Every bottle on our drinks robot hangs neck down in front of an upright, which is your part. It guides a sprung arm that holds the bottle from above, and it backs the clamp for the bottle's measure. Take the upright's own axis as datum, with heights from the table.

- Beam behind it: front face 8 mm behind the axis, 20 thick, from 368 to 427 high, free to be drilled.
- Measure clamp in front, held by one M4 bolt at height 415, right through to the beam.
- Inside, a spring 12 across and the arm's foot, 12.5 across, slide from 422 up.
- A plug, 12.5 square, closes the top at 618. A 2 mm spring pin crosses it from side to side, 4.9 behind the axis, at 613.

Deck and clamp are cut to fit your outside. Somebody may pull the top with 50 N in any direction. Drink runs down it. With twelve a machine we need 480 a year.

Something must slide inside and something must bolt outside, so a square tube does both. I take 16 x 16 x 1.5 in aluminium 6063-T6, a stock section. Its 13 mm bore leaves 0.5 for foot and plug. It is sawn to 250 mm, drilled in a jig, which pays at 480 a year, and left bare, so drink may dull it in time.

Two M4 screws at heights 378 and 395 hold it to the beam. Their heads go in through 7.5 mm holes in the front wall and bear on the rear wall, round holes of 4.5 mm, so tightening them can't squeeze the tube. Both lie below the sliding foot. I drill no second pair higher up: at 443 and 465, say, the lower hole would be 16 mm above the beam's top at 427, so the pair would hold nothing, and drink that runs down the front would get in through it to the spring and foot.

If I leave the clamp's bolt out of account, a 50 N pull at the top bends the tube most at the upper screw: 50 x 223 N mm over a net section modulus of about 250 mm³ gives 45 MPa, well under the alloy's yield.

The clamp's bolt has a 4.5 mm hole through both walls, and the plug's pin a 2 mm hole from side to side.

The model, in FreeCAD:

```python
"""Post."""

import FreeCAD as App
import Part
from FreeCAD import Vector

CLEAR = {3: 3.4, 4: 4.5, 5: 5.5}
BEAM_WAIST_Z = 368
TONGUE_Z = 415
POST, POST_WALL, POST_Z = 16, 1.5, (BEAM_WAIST_Z, 618)
POST_SCREWS_Z, POST_ACCESS = (378, 395), 7.5
PIN_D = 2
STOP_PIN_AT = (-4.9, 613)

X, Y = Vector(1, 0, 0), Vector(0, 1, 0)

height = POST_Z[1] - POST_Z[0]
bore = POST - 2 * POST_WALL
outer = Part.makeBox(POST, POST, height, Vector(-POST / 2, -POST / 2, POST_Z[0]))
inner = Part.makeBox(bore, bore, height + 2, Vector(-bore / 2, -bore / 2, POST_Z[0] - 1))
post = outer.cut(inner)

holes = []
for z in POST_SCREWS_Z:
    holes.append(Part.makeCylinder(CLEAR[4] / 2, 2 * POST, Vector(-POST, 0, z), X))
    holes.append(Part.makeCylinder(POST_ACCESS / 2, POST, Vector(0, 0, z), X))
holes.append(Part.makeCylinder(PIN_D / 2, 2 * POST, Vector(STOP_PIN_AT[0], -POST, STOP_PIN_AT[1]), Y))
holes.append(Part.makeCylinder(CLEAR[4] / 2, 2 * POST, Vector(-POST, 0, TONGUE_Z), X))
for hole in holes:
    post = post.cut(hole)

result = post.removeSplitter()
Part.show(result)
```
